Please design the rear half of a forearm cover for a humanoid robot; it carries the screws for both halves.

Measure from the elbow axis (x) where it crosses the arm's line, with y backward and z up. A drive and its frame ring, 74 mm across, lie along the axis between fork cheeks at x = ±35. The ring swells a little downward, to z = −41. From it a spine runs down at x = 19 to 31, with its rear edge at y = 9. Two M3 screws pass through it along y at x = 23.5, z = −47 and −57, into threads in the front half. That half meets yours at y = 0. A drive 49 mm across hangs in the middle from z = −69 to −115. The wrist's cover, 74 mm wide and 72 mm deep at its top, turns from z = −116 down.

Total need is 300 a year. Expect scrapes along shelves.

Like any visible shell that scrapes along shelves, this wants a tough plastic that can be repainted: PC-ABS, 2 mm thick, from an aluminium mould that opens backward with 1 degree of draft.

The top is a drum of 41 mm radius round the elbow drive. Its two ends lie at x = ±34, 1 mm inside the cheeks, and are cut open along the ring's outline with 0.5 mm to spare. Downward the shell becomes nearly round, 74 mm wide and 36 mm deep from the seam, to match the wrist's cover, and stops at z = −114, 2 mm before it.

The screws are only 10 mm apart. Two separate bosses of 9.4 mm would leave a sliver of the mould between them, 0.6 mm thick at most, so both screws share one oblong boss. It stands on the spine's edge at y = 9. The heads sit deep inside it on a 3 mm floor, so the clamping force goes straight into the spine and the skin isn't bent.

The model, in build123d:

```python
"""Forearm cover back."""

import math
from bisect import bisect
from collections import namedtuple
from dataclasses import dataclass
from functools import cache
from itertools import accumulate
from build123d import *

SNUG = 0.01  # a rolling bearing's shaft is this much over its bore, and its housing this much under its outer ring: k5 and N7
NIP = 0.2  # a clamping flange stands this far off its seat, so that its screws squeeze the bearing at any width
CLEAR = {2: 2.4, 2.5: 2.9, 3: 3.4, 4: 4.5, 5: 5.5, 6: 6.6, 8: 9}
BUTTON_HEAD = {2.5: 4.7, 3: 5.7, 4: 7.6, 5: 9.5, 6: 10.5, 8: 14}  # ISO 7380
INSERT = {3: (4, 4), 5: (6, 8)}  # heat-set inserts: diameter, length


@dataclass(frozen=True)
class Module:
    """One size of joint module. Its mounting face is z = 0 and its output points to +z."""

    name: str
    d: float  # housing
    waist: float  # of the housing, between the rims that take its screws
    stator: tuple  # diameter, length
    rotor: tuple  # bore, diameter
    torque: tuple  # of the motor: rated, peak, N m
    peak: int  # at the output, N m; the driver limits the current to this
    gear_w: float  # room for the reducer
    ring_pins: tuple  # count, diameter, circle; each of the two discs has one lobe fewer
    eccentric: tuple  # throw, diameter over its rollers
    drive_pins: tuple  # on the carrier, through the discs: count, diameter, circle
    carrier: tuple  # on the flange: thread, count of screws and of pins, pin diameter, circle, height of its spigot
    lug: float  # diameter of the lugs that key the pin ring to the housing
    flats: float  # across the rotor shaft, where it turns the eccentric
    roller: tuple  # crossed-roller bearing: bore, diameter, width, diameter of the inner ring
    clamp_d: float  # its outer ring is clamped outside this diameter only
    ball: tuple  # rotor bearings: bore, diameter, width, diameter of the inner ring
    ball_set: tuple  # how many at each end; how deep the front ones are sunk in the flange, and the rear ones in the bulkhead
    steady: tuple  # the bearing of the cable tube's rear end, in the rotor shaft; sizes as for the rotor bearings
    tube: tuple  # cable tube: bore, diameter
    pilot: float  # on the bearing cover
    hub: tuple  # diameter, height, pilot
    seal_d: float
    mount: tuple  # housing screws: thread, count, circle; angle of the two dowels to each side
    out: tuple  # flange screws: thread, count, circle
    dowel: tuple  # two in the flange: diameter, length, circle
    case_dowel: float  # diameter of the housing's dowels
    cap: tuple  # rear screws: thread, circle; diameter of the rear rim
    ears: tuple  # angles of the driver board's ears, to each side of its sockets
    motor_ring: tuple  # encoder magnet on the rotor: bore, diameter, how far the cup that holds it stands behind the stator
    phase_pin: float  # the stator's terminals
    contacts: tuple  # power pins of the driver's inlet and outlet
    window: float  # in the rear cap, over both sockets
    room: float  # over the driver board

    lip, pilot_h, cover_t, carrier_t, rib_t, bulkhead_t, board_gap, board_t, cap_t, efficiency = 1.5, 2, 3, 3, 3, 2, 3, 1.6, 1.9, 0.85
    ratio = property(lambda m: m.ring_pins[0] - 1)
    roller_z = property(lambda m: -m.lip - m.roller[2])
    flange_z = property(lambda m: m.roller_z + m.carrier[4] + NIP)
    carrier_z = property(lambda m: m.roller_z - m.carrier_t)
    gear_z = property(lambda m: m.roller_z - m.gear_w)
    balls_w = property(lambda m: m.ball_set[0] * m.ball[2])
    sleeve_z = property(lambda m: (m.gear_z - m.ball_set[2], m.flange_z + m.ball_set[1]))  # the eccentric's ends, between the rotor bearings
    nose_z = property(lambda m: m.sleeve_z[1] + m.balls_w)
    collar_z = property(lambda m: m.sleeve_z[0] - m.balls_w)
    steady_z = property(lambda m: m.collar_z - 3 - m.steady[2])
    tube_z = property(lambda m: min(m.nose_z + 7, m.hub[1] + 1))
    ledge_z = property(lambda m: m.gear_z - m.bulkhead_t)
    stator_z = property(lambda m: m.gear_z - m.rib_t - m.stator[1])
    cup_z = property(lambda m: m.stator_z - m.motor_ring[2])
    board_z = property(lambda m: m.stator_z - m.board_gap)
    rear_z = property(lambda m: m.board_z - m.board_t - 0.9)
    length = property(lambda m: m.board_t + m.room + m.cap_t - m.board_z)
    waist_z = property(lambda m: (m.rear_z + 2.5 * m.cap[0] + 3.5, -m.cover_t - 2.5 * m.mount[0] - 3.5))
    brim_z = property(lambda m: 3 - m.length)
    lead_z = property(lambda m: m.rear_z - 2.2)
    journal = property(lambda m: m.ball[0] + (SNUG if m.ball[0] > 10 else SNUG / 2))
    bulkhead_d = property(lambda m: m.ring_pins[2] + 1.5)
    crown_d = property(lambda m: m.stator[0] - 0.5)
    board_d = property(lambda m: m.stator[0] - 2 * BOARD_PLAY)
    phase_r = property(lambda m: m.stator[0] / 2 - 4)
    ring_z = property(lambda m: m.stator_z - MAGNET_PROUD)
    motor_ring_t = property(lambda m: m.cup_z + MAGNET_SEAT - m.ring_z)
    motor_track = property(lambda m: m.motor_ring[1] / 2)  # radii of the two angle sensors: under the rings' edges, where the field turns in their plane
    output_track = property(lambda m: m.tube[0] / 2 + 3.3)
    output_ring_d = property(lambda m: m.tube[0] + 7)
    watts = property(lambda m: round(m.torque[0] * MOTOR_SPEED, -1))
    rated = property(lambda m: math.floor(m.torque[0] * m.ratio * m.efficiency))


S = Module("S", 72, waist=66, stator=(60, 20), rotor=(30, 37), torque=(0.85, 2.8), peak=120,
           gear_w=15, ring_pins=(66, 1.2, 51.5), eccentric=(0.28, 20), drive_pins=(6, 7, 36), carrier=(4, 3, 4, 32, 1), lug=6, flats=11.4,
           roller=(40, 56, 8, 48), clamp_d=51, ball=(12, 24, 6, 15.8), ball_set=(1, 0, 5), steady=(10, 15, 4, 11.4),
           tube=(7.5, 8.5), pilot=56, hub=(43, 8, 16), seal_d=50, cap=(3, 66, 72), ears=(27, 180),
           mount=(3, 6, 66, 90), out=(4, 6, 28), dowel=(4, 10, 32), case_dowel=3, motor_ring=(23, 27, 0), phase_pin=1.4, contacts=(2, 2), window=18, room=6)
BOARD_PLAY = 0.3
MAGNET_SEAT, MAGNET_PROUD = 1.5, 1  # the bonded length of an encoder ring; how far its face stands behind the stator, toward its sensor
MOTOR_SPEED = 300
FOREARM_POSTS = [(23.5, -47), (23.5, -57)]
FOREARM_SPINE = 9
WALL = 2
SEAM = 0.15
POST_FLOOR = 3
WELL_BOSS = 9.4
DRAFT = 1
REACH = 130  # beyond the deepest half shell
THIGH_SKIN = ((-352, -51, 53, -41, 44, 2.8), (-310, -56, 58, -51, 56, 3), (-270, -55, 57, -55, 64, 3), (-200, -59, 62, -63, 73, 3), (-130, -67, 73, -71, 78, 3),
              (-80, -75, 91, -76, 80, 3.8), (-45, -82, 98, -81, 82, 5.8), (0, -86, 96, -85, 85, 8.2))
UPPER_ARM_SKIN = ((-191, -41, 41, -41, 41, 2), (-115, -42, 42, -43, 43, 2.1), (-72, -40, 40, -42, 42, 2.4), (-42, -34, 34, -41, 41, 4), (0, -34, 34, -41, 41, 8))
FOREARM_SKIN = ((-114, -37, 37, -36, 36, 2), (-92, -35, 35, -31, 36, 2.4), (-70, -35, 35, -28, 37, 3.6), (-46, -34, 34, -29, 38, 4.5), (-22, -34, 34, -37, 40, 7), (0, -34, 34, -41, 41, 8))


def polar(radius, angle, centre=(0, 0)):
    return (centre[0] + radius * math.cos(math.radians(angle)), centre[1] + radius * math.sin(math.radians(angle)))


def disc(d, at=(0, 0)):
    return Face(Wire.make_circle(d / 2, Plane((*at, 0))))


def outline(*corners):
    """A polygon through (u, v) or (u, v, corner radius)."""
    points, ends, edges = [Vector(*c[:2]) for c in corners], [], []
    for k, (p, corner) in enumerate(zip(points, corners)):
        a, b = (points[k - 1] - p).normalized(), (points[(k + 1) % len(points)] - p).normalized()
        radius, half = corner[2] if len(corner) > 2 else 0, math.radians(a.get_angle(b)) / 2
        ends.append((p + a * (radius / math.tan(half)), p + b * (radius / math.tan(half))))
        if radius:
            edges.append(Edge.make_three_point_arc(ends[-1][0], p + (a + b).normalized() * (radius / math.sin(half) - radius), ends[-1][1]))
    edges += [Edge.make_line(ends[k - 1][1], e[0]) for k, e in enumerate(ends) if (ends[k - 1][1] - e[0]).length > 1e-6]
    return Face(Wire(edges))


def panel(u0, u1, v0, v1, radius=0):
    return outline((u0, v0, radius), (u1, v0, radius), (u1, v1, radius), (u0, v1, radius))


def wrap(*wheels):
    """The outline of a band laid anticlockwise round circles (u, v, radius); a negative radius presses in from outside."""
    runs, edges = [], []
    for (u0, v0, r0), (u1, v1, r1) in zip(wheels, wheels[1:] + wheels[:1]):
        normal = math.degrees(math.atan2(v1 - v0, u1 - u0) - math.acos((r0 - r1) / math.hypot(u1 - u0, v1 - v0)))
        runs.append((polar(r0, normal, (u0, v0)), polar(r1, normal, (u1, v1)), normal))
    for k, (u, v, r) in enumerate(wheels):
        before, after = runs[k - 1], runs[k]
        turn = (after[2] - before[2]) % 360 - 360 * (r < 0)
        edges += [Edge.make_three_point_arc(before[1], polar(r, before[2] + turn / 2, (u, v)), after[0]), Edge.make_line(after[0], after[1])]
    return Face(Wire(edges))


def spot(axis, point, level):
    """The point in space of a sketch point: sketches across x are (y, z), across y (x, z), across z (x, y)."""
    u, v = point
    return {"x": (level, u, v), "y": (u, level, v), "z": (u, v, level)}[axis]


def sketch_plane(axis, level):
    return {"x": Plane.YZ.offset(level), "y": Plane.XZ.offset(-level), "z": Plane.XY.offset(level)}[axis]


def prism(sketch, axis, start, end):
    return Solid.extrude(sketch_plane(axis, start) * sketch, spot(axis, (0, 0), end - start))


def barrel(rows, way):
    """Closes the end row (1: the top, -1: the bottom) as a drum about x, with the same fullness at its rim."""
    z, x0, x1, _, radius, n = rows[-1 if way > 0 else 0]
    more = []
    for angle in (18, 36, 52, 65, 75, 83):
        rise, half = math.sin(math.radians(angle)), radius * math.cos(math.radians(angle))
        inset = (x1 - x0) / 2 * (1 - (1 - rise**n) ** (1 / n))
        more.append((z + way * radius * rise, x0 + inset, x1 - inset, -half, half, n - (n - 3) * rise**2))
    return (*rows, *more) if way > 0 else (*more[::-1], *rows)


def even(rows):
    """Rows at even steps, on curves that pass through the given ones and never overshoot them."""
    steps = [math.hypot(b[0] - a[0], max(abs(v - u) for u, v in zip(a[1:5], b[1:5]))) for a, b in zip(rows, rows[1:])]
    rates = [[(v - u) / h for u, v in zip(a, b)] for a, b, h in zip(rows, rows[1:], steps)]
    slopes = [rates[0], *([2 * p * q / (p + q) if p * q > 0 else 0 for p, q in zip(a, b)] for a, b in zip(rates, rates[1:])), rates[-1]]
    run, out, count = [0, *accumulate(steps)], [], min(2 * len(rows) + 2, 24)
    for i in range(count):
        k = min(bisect(run, s := i * run[-1] / (count - 1)), len(steps)) - 1
        t, h = (s - run[k]) / steps[k], steps[k]
        out.append([(1 + 2 * t) * (1 - t) ** 2 * a + t * (1 - t) ** 2 * h * p + t * t * (3 - 2 * t) * b + t * t * (t - 1) * h * q
                    for a, b, p, q in zip(rows[k], rows[k + 1], slopes[k], slopes[k + 1])])
    return out


def girth(z, x0, x1, y0, y1, n, count=32):
    """Points round one row. They start at a rear corner, where no seam runs."""
    points = []
    for k in range(count):
        c, s = polar(1, 45 + 360 * k / count)
        reach = (abs(c) ** n + abs(s) ** n) ** (-1 / n)
        points.append(Vector((x0 + x1) / 2 + (x1 - x0) / 2 * reach * c, reach * s * (y1 if s > 0 else -y0), z))
    return points


@cache
def skin(rows, depth=0.0, shut=(False, False), pull=None):
    """The smooth solid through the rows, or the room that lies a depth under it, which runs out at the ends that aren't shut. It tapers along a mould's pull."""
    steps = even(rows)
    grid = rings = [girth(*row) for row in steps]
    if depth:
        rings = [[p - (ring[(j + 1) % len(ring)] - ring[j - 1]).cross(grid[min(i + 1, len(grid) - 1)][j] - grid[max(i - 1, 0)][j]).normalized() * depth
                  for j, p in enumerate(ring)] for i, ring in enumerate(grid)]
        for end, inward in ((0, 1), (-1, -1)):
            rings[end] = [Vector(p.X, p.Y, rows[end][0] + inward * (depth if shut[end] else -0.5)) for p in rings[end]]
    if pull:
        rings = [[drafted(p, row, rows[0][0], rows[-1][0], *pull) for p in ring] for ring, row in zip(rings, steps)]
    return Solid.make_loft([Wire([Edge.make_spline(ring, periodic=True, parameters=list(range(len(ring) + 1)))]) for ring in rings])


def drafted(p, row, low, high, axis, side):
    _, x0, x1, y0, y1, _ = row
    lean, share = side * (p.X if axis == "x" else p.Y) * math.tan(math.radians(DRAFT)), lambda v, a, b: (2 * v - a - b) / (b - a)
    return p - Vector(share(p.X, x0, x1) * (axis == "y"), share(p.Y, y0, y1) * (axis == "x"), share(p.Z, low, high)) * lean


Moulding = namedtuple("Moulding", "axis side level outer room bosses cuts ports")


def half_shell(rows, shut, axis, side, bosses=(), cuts=(), ports=()):
    pull, level = (axis, side), side * SEAM
    outer = skin(rows, 0.0, shut, pull) & prism(panel(-600, 600, -600, 600), axis, level, side * 600)
    return Moulding(axis, side, level, outer, skin(rows, WALL, shut, pull), bosses, cuts, ports)


def flare(sketch, axis, start, end, angle=DRAFT):
    """An extrusion that widens from start to end."""
    rim = sketch.outer_wire()
    wider = rim.offset_2d(abs(end - start) * math.tan(math.radians(angle)), Kind.INTERSECTION)
    return Solid.make_loft([sketch_plane(axis, start) * rim, sketch_plane(axis, end) * wider], ruled=True)


def cones(points, d, axis, start, end, angle=DRAFT):
    length = abs(end - start)
    return [Solid.make_cone(d / 2, d / 2 + length * math.tan(math.radians(angle)), length, Plane(spot(axis, p, start), z_dir=spot(axis, (0, 0), end - start))) for p in points]


def wells(points, axis, foot, side):
    """The bosses and the cuts for M3 button screws that go in from outside."""
    floor, end = foot + side * POST_FLOOR, side * REACH
    return cones(points, WELL_BOSS, axis, foot, end), cones(points, BUTTON_HEAD[3] + 0.9, axis, floor, end) + [prism(disc(CLEAR[3], p), axis, foot, floor) for p in points]


def insert_bosses(points, axis, foot, side):
    """Cored bosses for M3 heat-set inserts, in a cover that shows no screws."""
    floor, end = foot + side * (INSERT[3][1] + 1), foot + side * 70
    return [boss - prism(disc(INSERT[3][0], p), axis, foot, floor) - pin
            for p, boss, pin in zip(points, cones(points, 7, axis, foot, end, 0.6), cones(points, INSERT[3][0], axis, floor, end, -0.6))]


def arm_ring(margin=0):
    """The two circles of an arm frame's ring, which swells toward the spine."""
    return (0, 0, S.d / 2 + 1 + margin), (0, -6, S.d / 2 - 1 + margin)


SHUT_TOP = (False, True)
THIGH_ROWS, UPPER_ARM_ROWS, FOREARM_ROWS = (barrel(rows, 1) for rows in (THIGH_SKIN, UPPER_ARM_SKIN, FOREARM_SKIN))


def fixings(points, axis, feet, side):
    """Bosses and cuts: the back half of a pair has the screws, the front half the inserts."""
    return wells(points, axis, feet[1], 1) if side > 0 else (insert_bosses(points, axis, feet[0], -1), [])


def forearm_cover(side):
    bosses, cuts = fixings(FOREARM_POSTS, "y", (-FOREARM_SPINE, FOREARM_SPINE), side)
    if side > 0:  # the two wells share one boss
        bosses = [flare(wrap(*((*p, WELL_BOSS / 2) for p in FOREARM_POSTS)), "y", FOREARM_SPINE, REACH)]
    return half_shell(FOREARM_ROWS, SHUT_TOP, "y", side, bosses, cuts, [prism(wrap(*arm_ring(0.5)), "x", -45, 45)])


m = forearm_cover(1)

with BuildPart() as part:
    add(m.outer)
    add(m.room.cut(*m.bosses) if m.bosses else m.room, mode=Mode.SUBTRACT)
    if m.cuts or m.ports:
        add([*m.cuts, *m.ports], mode=Mode.SUBTRACT)

result = part.part
```
